This case encloses a 1:1 belt drive at the end of a linear module and carries the motor. Heights being from the module's underside, the screw axis is at +31 mm and the motor axis at -39; the pulleys, up to 36 mm across, reach 36 mm back from the case's mounting face. The bearing block ahead has M5 threads at ±22/11 and ±22/51 (across/height) round a 43 mm retainer, and the module's cover, 74 mm high, has M4 threads at ±13/67. A 72 mm wide motor plate slides 3 mm up or down on the same face, with M5 threads at ±26.5 and ±12 about the motor axis and a lug, 16 mm wide and 20.5 to 28.5 mm below that axis, with an upright M4 thread 5 mm behind that face. A 2 mm lid closes the back, with holes for M4 screws at ±30.5/-8.5 and ±30.5/62. The belt pulls 130 N; 1,000 a year.

At 1,000 a year a casting die is hard to justify, so the case is milled from 6061-T6 bar as an open box, 72 x 153 x 38 mm. Its pocket and window open along one axis, and 6.5 mm corner radii allow a long cutter.

The 5 mm floor bolts to the bearing block. A 44 mm bore clears the retainer, and a 38 mm wide window admits the motor's pulley and the lug. Four slots give the plate its 3 mm each way.

The side walls change thickness. Above, 9 mm leaves room for the lid's M4 threads. Below, they thin to 4 mm, because the clamp screws' 10 mm washers reach 31.5 mm from centre and the wall starts at 32.

An 8 mm sill at the foot takes the head of a draw screw, which pulls the lug down to tighten the belt. The cover's screws go in from inside the case.

CAD program (build123d, mm):

```python
"""Belt case."""

import math
from collections import namedtuple
from build123d import *

Holes = namedtuple("Holes", "at way d depth tapped sink run_out", defaults=[False, None, 3])  # run_out: pitches of core hole under a thread
UP = (0, 0, 1)
BACK = (1, 0, 0)
FORTH = (-1, 0, 0)
SIDES = (-1, 1)
PITCH = {3: 0.5, 4: 0.7, 5: 0.8, 6: 1, 8: 1}
M4_SINK = (7.4, 4.5)


def pair(x, y, z):
    return [(x, -y, z), (x, y, z)]


def mirrored(half):
    return half + [(-y, *rest) for y, *rest in reversed(half)]


AXIS_Z = 31
REAR_T = 12
RECESS_D = 44
CASE_L = 38
CASE_W = 72
TOP_Z = 74
CASE_FOOT = -79
CASE_FLOOR, CASE_ROOF, CASE_SILL, CASE_WALL, CASE_THIN = 5, 3, 8, 9, 4
LID_Y = 30.5
LID_ROWS = (62, -8.5)
PLATE_T = 11.5
MOTOR_Z = -39
PLATE_BORE = 38
LUG_L = 10
CLAMP_GRID = (53, 24)
TAKE_UP = 3
PORT_Y = 13
PORT_Z = 67
MILL_R = 6.5
CASE_TAPS = Holes([p for s in SIDES for p in pair(REAR_T, 22, AXIS_Z + s * 20)], FORTH, 5, REAR_T, True)
CASE_HOLES = Holes([(CASE_FLOOR, y, z) for _, y, z in CASE_TAPS.at], FORTH, 5.5, CASE_FLOOR)
PORT_HOLES = Holes(pair(CASE_FLOOR, PORT_Y, PORT_Z), FORTH, 4.5, CASE_FLOOR)
CASE_BORE = Holes([(CASE_FLOOR, 0, AXIS_Z)], FORTH, RECESS_D, CASE_FLOOR)
LID_TAPS = Holes([p for z in LID_ROWS for p in pair(CASE_L, LID_Y, z)], FORTH, 4, 10, True)
DRAW_HOLE = Holes([(LUG_L / 2, 0, CASE_FOOT)], UP, 4.5, CASE_SILL, sink=M4_SINK)
CLAMP_TAPS = Holes([p for s in SIDES for p in pair(0, CLAMP_GRID[0] / 2, s * CLAMP_GRID[1] / 2)], BACK, 5, PLATE_T, True)
CLAMP_SLOTS = Holes([(CASE_FLOOR, y, MOTOR_Z + z) for _, y, z in CLAMP_TAPS.at], FORTH, 5.5, CASE_FLOOR)


def rectangle(width, low, high, radius=0):
    return mirrored([(width / 2, low, radius), (width / 2, high, radius)])


CASE_OUTLINE = rectangle(CASE_W, CASE_FOOT, TOP_Z)
CASE_ROOM = mirrored([(CASE_W / 2 - CASE_THIN, CASE_FOOT + CASE_SILL, MILL_R), (CASE_W / 2 - CASE_THIN, -18, MILL_R),
                      (CASE_W / 2 - CASE_WALL, -13, 2), (CASE_W / 2 - CASE_WALL, TOP_Z - CASE_ROOF, MILL_R)])
CASE_WINDOW = rectangle(PLATE_BORE, CASE_FOOT + CASE_SILL, MOTOR_Z + PLATE_BORE / 2 + TAKE_UP, MILL_R)
BELOW = (Align.CENTER, Align.CENTER, Align.MAX)


def outline(corners):
    with BuildSketch() as sketch:
        with BuildLine():
            Polyline([c[:2] for c in corners], close=True)
        make_face()
        for y, z, *radius in corners:
            if any(radius):
                fillet(sketch.vertices().sort_by_distance((y, z, 0))[0], radius[0])
    return sketch.sketch


def prism(corners, start, end, mode=Mode.ADD, taper=0):
    """An outline extruded along x, into the part that is being built."""
    extrude(Plane.YZ.offset(start) * outline(corners), abs(end - start), dir=(math.copysign(1, end - start), 0, 0), taper=taper, mode=mode)


def seats(holes, out=0):
    """The mouths of the holes, z pointing out of the metal."""
    return [Plane(p, z_dir=-Vector(holes.way)).offset(out).location for p in holes.at]


def drill(*patterns, lead_in=0):
    for holes in patterns:
        with Locations(*seats(holes)):
            Cylinder(holes.d / 2, holes.depth, align=BELOW, mode=Mode.SUBTRACT)
            if holes.tapped:
                Cylinder((holes.d - PITCH[holes.d]) / 2, holes.depth + holes.run_out * PITCH[holes.d], align=BELOW, mode=Mode.SUBTRACT)
            if holes.sink:
                Cylinder(holes.sink[0] / 2, holes.sink[1], align=BELOW, mode=Mode.SUBTRACT)
            if lead_in:
                Cone(holes.d / 2 - lead_in, holes.d / 2 + lead_in, 2 * lead_in, align=BELOW, mode=Mode.SUBTRACT)


def mill_slots(holes, length, along):
    with BuildSketch(*[Plane(p, along, holes.way) for p in holes.at]) as slots:
        SlotCenterToCenter(length, holes.d)
    extrude(slots.sketch, holes.depth, dir=holes.way, mode=Mode.SUBTRACT)


with BuildPart() as case:
    prism(CASE_OUTLINE, 0, CASE_L)
    prism(CASE_ROOM, CASE_FLOOR, CASE_L, Mode.SUBTRACT)
    prism(CASE_WINDOW, 0, CASE_FLOOR, Mode.SUBTRACT)
    mill_slots(CLAMP_SLOTS, 2 * TAKE_UP, UP)
    drill(CASE_BORE, CASE_HOLES, PORT_HOLES, LID_TAPS, DRAW_HOLE)

result = case.part
```
